The motor and brake of a floor-level rail cart lie behind one half of its end and need a cover that one fitter can take off. Take the cart's centre line and a level 50 mm above the floor as zero. The opening runs to the cart's side at 1,235 mm and up to a fixed channel at 330 mm; another cover begins at the centre line. Rails and a corner post behind it offer M6 threads at 12, 600 and 1,217 mm, at heights of 22 and 308 mm. It must shrug off a 500 N push and floor dirt, and its lower edge must stay at least 45 mm above the floor. Fifty are needed each year.

A flat sheet does this job, since the rails behind already stiffen its long edges. I choose 3 mm S235. It weighs 9.6 kg, which one person can hold while turning out six screws.

The sheet is 1,234 × 329 mm. It stops 1 mm short of the centre line and 1 mm below the channel, so paint and small frame errors do not make it bind against its neighbours. The outer edge runs right to the cart's side and closes the corner. Its lower edge stays at 50 mm above the floor.

The holes are 6.6 mm for M6, placed on the given threads. Laser cutting makes outline and holes together with no tool to pay for, and the 1 mm corner radii take off the points. There are no folds, so a bent cover can be hammered flat or cut again.

The part in CadQuery (millimetres):

```python
"""End skirt, lying flat: x runs from the cart's centre line, y up from the level 50 above the floor, and z through the sheet from its middle."""

import cadquery as cq

RAIL_H = 107
FLOOR = RAIL_H  # the cart's heights are counted from the bed of its rails, whose heads are level with the floor
PLATE = 15  # thickness of the cart's deck
DECK_W = 2500
DECK_TOP = FLOOR + 515
UNDER = DECK_TOP - PLATE
OVERHANG = 15
BODY_X = DECK_W / 2 - OVERHANG
FASCIA_H = 120
SEAM_Z = UNDER - FASCIA_H
SKIRT_T, SKIRT_LOW, SKIRT_GAP = 3, FLOOR + 50, 1  # gap: from a skirt's edge to the line of its seam
SKIRT_H = SEAM_Z - SKIRT_LOW
SCREW_IN, SCREW_SEAM, SCREW_CORNER = 22, 12, 18  # from the channel and from the lower edge, from a seam, from a corner
END_SCREWS = (SCREW_SEAM, 600)
CLEAR = {3: 3.4, 4: 4.5, 5: 5.5, 6: 6.6, 8: 9, 10: 11, 12: 13.5, 16: 17.5}


def grid(xs, ys):
    return [(x, y) for x in xs for y in ys]


SCREW_ROWS = (SCREW_IN, SKIRT_H - SCREW_IN)
END_HOLES = grid((*END_SCREWS, BODY_X - SCREW_CORNER), SCREW_ROWS)
SKIRT_TOP = SKIRT_H - SKIRT_GAP

result = (
    cq.Workplane("XY", origin=(SKIRT_GAP, 0, 0))
    .box(BODY_X - SKIRT_GAP, SKIRT_TOP, SKIRT_T, centered=(False, False, True))
    .edges("|Z")
    .fillet(1)
    .faces(">Z")
    .workplane(origin=(0, 0, 0))
    .pushPoints(END_HOLES)
    .hole(CLEAR[6])
)
```
